Quarter-turn handle for a panel switch, worked by one hand, insulating, and pointing to OFF or ON.

From the shaft's axis, x toward the grip's end, z out from the panel:
- Shaft: 9.9 mm square, ending at z = 19, tapped M5.
- Load: 400 N at x = 80.
- Stay within 100 mm of the axis and z = 85.
- A steel lock bolt, 4 mm thick, slides 10.3 mm toward the panel. Its stem is at x = 14 to 23; its arm reaches x = 64 and z = 49.5. The padlock eye in the arm lies at z = 36 to 45 at rest, and must be hidden then; pressed, its top is at z = 34.3.
- A push cap over the screw, x = -28 to 30, moves with the bolt on two runners at x = 2, y = ±15.3, which taper from 6.5 x 2.7 mm under the cap to 6.0 x 2.2 mm at z = 11. A 7 mm spring under it sits at x = 9.5, z = 22. The cap's two legs, within x = 19 to 26.5 and 9 mm across, snap onto the bolt and end at z = 33 at rest.
- 20,000 a year.

The hand's 32 N m enters the shaft through a square socket 18.5 mm deep. If its whole length bears, the pressure peaks near 3 × 32,000 / (18.5 × 9.9²) = 53 MPa, which calls for a glass-filled polyamide. The material also insulates and moulds the many guides in one shot.

So the socket is nearly parallel: it narrows from 10.05 mm at the mouth to 10.0 mm at its end, a draft of 0.08°. With a modulus of about 6000 MPa when moist, its 5 mm walls give some 53 × 5 / 6000 = 0.044 mm under that pressure. Each side narrows by only 0.025 mm, so the mouth bears too, and the end takes about 53 × (0.044 + 0.0125) / 0.044 = 68 MPa. With a draft of 0.5° the mouth would be 10.3 mm wide, so the shaft's tip would bear first and the pressure would fall off toward the mouth; even if it reached over the whole length, the peak would be 2 × 53 = 106 MPa, about all that a moist glass-filled polyamide stands. The small draft asks for a core polished lengthways, and ejectors close beside it.

The grip reaches 92 mm, and a nose on the other side reaches 46.5 mm as the pointer. Behind the grip, 46 to 54 mm stays free for fingers. A narrow sheath hangs from it down to z = 34.3, so it covers the eye at rest and clears it exactly when the bolt is pressed.

A well under the crown takes the cap, with ribs that guide its runners and brace the hub. The hub is 50 mm across and stands 0.5 mm off the panel. Nose and grip are cored from behind to keep walls near 3 mm.

CAD program (build123d, mm):

```python
"""Handle."""

import math
from build123d import *

CUT = Mode.SUBTRACT
DRAFT = 0.6
CASE_WALL = 3
WALL = 2.5
PLAY = 0.2
HEIGHT = 205
SQUARE = 9.9
SHAFT_TOP = 44
PANEL_Z = 25
HUB_D, HUB_H, HUB_Z, BOSS_H, ABOVE = 50, 7, 0.5, 22, 70
HANDLE_PLAN = [(-46.5, 11.5, 5), (-1, 21.3, 60), (92, 10.6, 5)]  # x, half width, corner radius
CROWN_X, CROWN_STEP, CROWN_R = -50, 12, 70
CROWN_HEIGHTS = [23.5, 24.5, 27, 35, 43.5, 50, 54, 57, 59, 60.5, 61.5, 62, 62]
HANDLE_BACK = [(24, HUB_Z), (26, 32), (35, 46), (93, 54)]  # x, z of the rim
CAP_X, CAP_INSET, CAP_SEAM, END_WALL_H = (-28, 30.5), 3.2, 8, 40.5
FLANK_X, FLANK_Y, FLANK_H, FLANK_RIB = -11, 21.5, 31, (5.5, 36)
SIDE_WINDOW = (10, 21, 3.5, 12)
LOCK_T, LOCK_TRAVEL, LOCK_STEM, LOCK_END, LOCK_ARM = 4, 10.3, (14, 23), 64, (31.3, 49.5)
SHEATH_Z = 34.3
LEGS_X = (19, 26.5)
LEG_Z = 33
LOCK_SPRING_X = 9.5
RUNNER_X, RUNNER_Y, RUNNER_W, RUNNER_T = 2, 15.3, 7, 3.2  # the cap's guides


def layer(start, end, mode=Mode.ADD, draft=DRAFT, plane=Plane.XY):
    """Sketch at start and extrude to end, narrowing by the draft. The for loop over it runs once, to draw the sketch."""
    with BuildSketch(plane.offset(start), mode=Mode.PRIVATE) as sketch:
        yield sketch
    way = plane.z_dir * (end - start)
    solids = [Solid.extrude(face, way) for face in sketch.sketch.faces()]
    if draft:
        neutral = Plane(plane.offset(start).origin, z_dir=way)
        solids = [s.draft(s.faces().filter_by(plane, reverse=True), neutral, draft) for s in solids]
    add(solids, mode=mode)


def straight(start, end, mode=Mode.ADD, plane=Plane.XY):
    return layer(start, end, mode, 0, plane)


def outline(corners, mode=Mode.ADD):
    """A polygon of (x, y) or (x, y, corner radius)."""
    face = Face(Wire.make_polygon([c[:2] for c in corners]))
    for x, y, r in (c for c in corners if len(c) == 3 and c[2]):
        face = face.fillet_2d(r, [face.vertices().sort_by_distance((x, y, 0))[0]])
    add(face if face.normal_at().Z > 0 else -face, mode=mode)


def span(x0, x1, y0, y1, r=0, mode=Mode.ADD):
    outline([(x0, y0, r), (x1, y0, r), (x1, y1, r), (x0, y1, r)], mode)


def discs(d, *places, mode=Mode.ADD):
    with Locations(*(places or [(0, 0)])):
        Circle(d / 2, mode=mode)


def about_x(half):
    return half + [(c[0], -c[1], *c[2:]) for c in reversed(half)]


def along_x(xs):
    return Locations(*[(x, 0) for x in xs])


def handle_plan(inset=0, x0=-HEIGHT, x1=HEIGHT):
    """The handle's outline, drawn in by inset, between x0 and x1."""
    outline(about_x([(x + way * inset, y - inset, r - inset) for (x, y, r), way in zip(HANDLE_PLAN, (1, 0, -1))]))
    span(x0, x1, -HUB_D, HUB_D, mode=Mode.INTERSECT)


def under_crown(depth=0):
    """All that lies depth or more behind the handle's domed face."""
    half = HUB_D / 2 + 1
    sag = CROWN_R - math.sqrt(CROWN_R**2 - half**2)
    with BuildPart(mode=Mode.PRIVATE) as solid:
        for k, height in enumerate(CROWN_HEIGHTS):
            with BuildSketch(Plane.YZ.offset(CROWN_X + k * CROWN_STEP)):
                with BuildLine():
                    arc = ThreePointArc((-half, height - depth - sag), (0, height - depth), (half, height - depth - sag))
                    Polyline(arc @ 1, (half, -5), (-half, -5), arc @ 0)
                make_face()
        loft()
    return solid.part


def behind_handle(mode):
    """The room for the fingers."""
    for sketch in straight(-HEIGHT, HEIGHT, mode, Plane.XZ):
        outline([*HANDLE_BACK, (HEIGHT, HANDLE_BACK[-1][1]), (HEIGHT, HUB_Z)])


def handle_hollows():
    """Nose and grip are cored from behind."""
    with BuildPart(mode=Mode.PRIVATE) as hollows:
        for x0, x1 in ((-HEIGHT, CAP_X[0] - WALL), (CAP_X[1] + WALL, HEIGHT)):
            for sketch in layer(HUB_Z, ABOVE, draft=1):
                handle_plan(CASE_WALL, x0, x1)
                span(LOCK_END, HEIGHT, -0.2, 0.2, mode=CUT)  # a rib in the grip's end; the draft thickens it
        add(under_crown(3.5), mode=Mode.INTERSECT)
    return hollows.part


def lock_passage(mode):
    """Its roof stops the lock bolt, then steps up under the dome."""
    half, end = LOCK_T / 2 + 0.55, LOCK_END + 0.6
    with BuildPart(mode=Mode.PRIVATE) as slot:
        for sketch in layer(HUB_Z, ABOVE, draft=0.5):
            span(LOCK_STEM[0] - 0.4, end, -half, half)
        for sketch in straight(-half, half, CUT, Plane.XZ):
            outline([(0, ABOVE), (0, LOCK_ARM[1]), (CAP_X[1] + 3.5, LOCK_ARM[1]), (CAP_X[1] + 4, LOCK_ARM[1] + 4), (end, LOCK_ARM[1] + 8.5), (end, ABOVE)])
    add(slot.part, mode=mode)


def side_window(side, mode):
    for sketch in layer(side * 45, side * 11, mode, plane=Plane.XZ):
        span(*SIDE_WINDOW, 1)


guide_top = LEG_Z - LOCK_TRAVEL
with BuildPart() as sheath:  # hides the eye of the lock bolt until it is pressed
    for sketch in layer(ABOVE, SHEATH_Z):
        span(CAP_X[1] - 1, LOCK_END + 3.5, -5.3, 5.3, 1)
    add(under_crown(2), mode=Mode.INTERSECT)
with BuildPart() as well:  # the cap sinks into it
    for sketch in layer(ABOVE, HUB_Z + WALL, draft=0.5):
        handle_plan(CAP_INSET - 0.3, *CAP_X)
    for sketch in straight(-HUB_D, HUB_D, CUT, Plane.XZ):  # end wall under the grip
        outline([*[(x - CASE_WALL, z) for x, z in HANDLE_BACK[:2]], (CAP_X[1] - WALL, END_WALL_H), (HUB_D, END_WALL_H), (HUB_D, HUB_Z)])
    for sketch in layer(ABOVE, guide_top):  # way for the cap's legs
        span(LOCK_STEM[0], LEGS_X[1] + 0.8, -5.7, 5.7)
with BuildPart() as ribs:  # they brace the hub boss and guide the cap's runners
    for sketch in layer(HUB_Z + 1, ABOVE):
        with along_x([RUNNER_X]):
            Rectangle(RUNNER_W + 4.4, 2 * FLANK_Y - 5.5)
            Rectangle(HUB_D, 18, mode=CUT)
    for sketch in layer(ABOVE, HUB_Z, CUT, 0.5):
        with along_x([RUNNER_X]):
            Rectangle(RUNNER_W + 2 * PLAY, HUB_D)
    add(under_crown(WALL + LOCK_TRAVEL + 0.3), mode=Mode.INTERSECT)
with BuildPart() as skin:
    for sketch in layer(HUB_Z, ABOVE, draft=1):
        handle_plan(0.4)
    add(under_crown(1), mode=Mode.INTERSECT)
with BuildPart() as seams:  # the cap's two seams run on over the rim and down the flanks
    for sketch in layer(HUB_H, ABOVE, draft=-0.5):
        with along_x((CAP_X[0] + 0.3, CAP_X[1] - 0.3)):
            Rectangle(0.3, HUB_D)
    add([under_crown(CAP_SEAM), skin.part], mode=CUT)
with BuildPart() as handle:
    for sketch in layer(HUB_Z, ABOVE, draft=1):
        handle_plan()
    add(under_crown(), mode=Mode.INTERSECT)
    fillet(handle.faces().filter_by(GeomType.BSPLINE).sort_by(SortBy.AREA)[-1].edges(), 1.8)
    with BuildPart() as hub:
        for sketch in layer(HUB_Z, HUB_H, draft=1):
            discs(HUB_D)
        fillet(hub.edges().sort_by(Axis.Z)[-1], 4)
    for sketch in layer(HUB_Z, FLANK_H):
        outline(about_x([(FLANK_X, FLANK_Y), (4, FLANK_Y, 20), (CAP_X[1], FLANK_Y - 3)]))
    for sketch in layer(HUB_Z, FLANK_RIB[1]):
        span(FLANK_X, FLANK_X + FLANK_RIB[0], -FLANK_Y, FLANK_Y)
    behind_handle(CUT)
    add(handle_hollows(), mode=CUT)
    add(sheath.part)
    add(well.part, mode=CUT)
    add(seams.part, mode=CUT)
    add(ribs.part)
    for sketch in layer(HUB_Z + 1, BOSS_H):  # hub boss
        RectangleRounded(20, 20, 4.5)
        span(0, LOCK_STEM[0] + 1, -4, 4)
    for sketch in layer(HUB_Z + 1, LEG_Z - 1):  # guide of the lock bolt
        span(LOCK_STEM[0], HANDLE_BACK[0][0], -7.5, 7.5)
    for sketch in layer(LEG_Z - 1, guide_top, CUT):  # it hugs the legs of the pressed cap, so that a padlocked cap can't be prised off
        span(LOCK_STEM[0] - 1, LEGS_X[1], -4.65, 4.65)
    for sketch in layer(ABOVE, HUB_Z, CUT, 0.5):
        with Locations(*about_x([(RUNNER_X, RUNNER_Y)])):
            Rectangle(RUNNER_W + 2 * PLAY, RUNNER_T + 2 * PLAY)
    for sketch in layer(BOSS_H, BOSS_H + 4, draft=3):
        discs(5.2, (LOCK_SPRING_X, 0))
    for sketch in layer(HUB_Z, BOSS_H - 4, CUT):  # cores in the thick places
        discs(3.4, (LOCK_SPRING_X + 1, 0))
    for sketch in layer(HUB_Z, HUB_H - WALL, CUT):
        with GridLocations(0, 2 * FLANK_Y - 2, 1, 2):
            SlotOverall(16, 2)
    lock_passage(CUT)
    for sketch in layer(HUB_Z, SHAFT_TOP - PANEL_Z, CUT, draft=0.08):  # socket, nearly parallel so that the shaft bears over its whole length
        Rectangle(SQUARE + 0.15, SQUARE + 0.15)
    for sketch in layer(BOSS_H, SHAFT_TOP - PANEL_Z, CUT):
        discs(5.5)
    for side in (-1, 1):
        side_window(side, CUT)
    for sketch in layer(30, CROWN_HEIGHTS[0] - 0.8, CUT):  # pointer line, and the notch for prising off the cap
        span(CROWN_X, -35.5, -0.7, 0.7)
        span(CAP_X[0] - 2.5, CAP_X[0] + 1, -3, 3)
    for sketch in layer(HUB_Z, 30, CUT, draft=-1):
        span(CROWN_X, HANDLE_PLAN[0][0] + 0.6, -0.5, 0.5)

result = handle.part
```
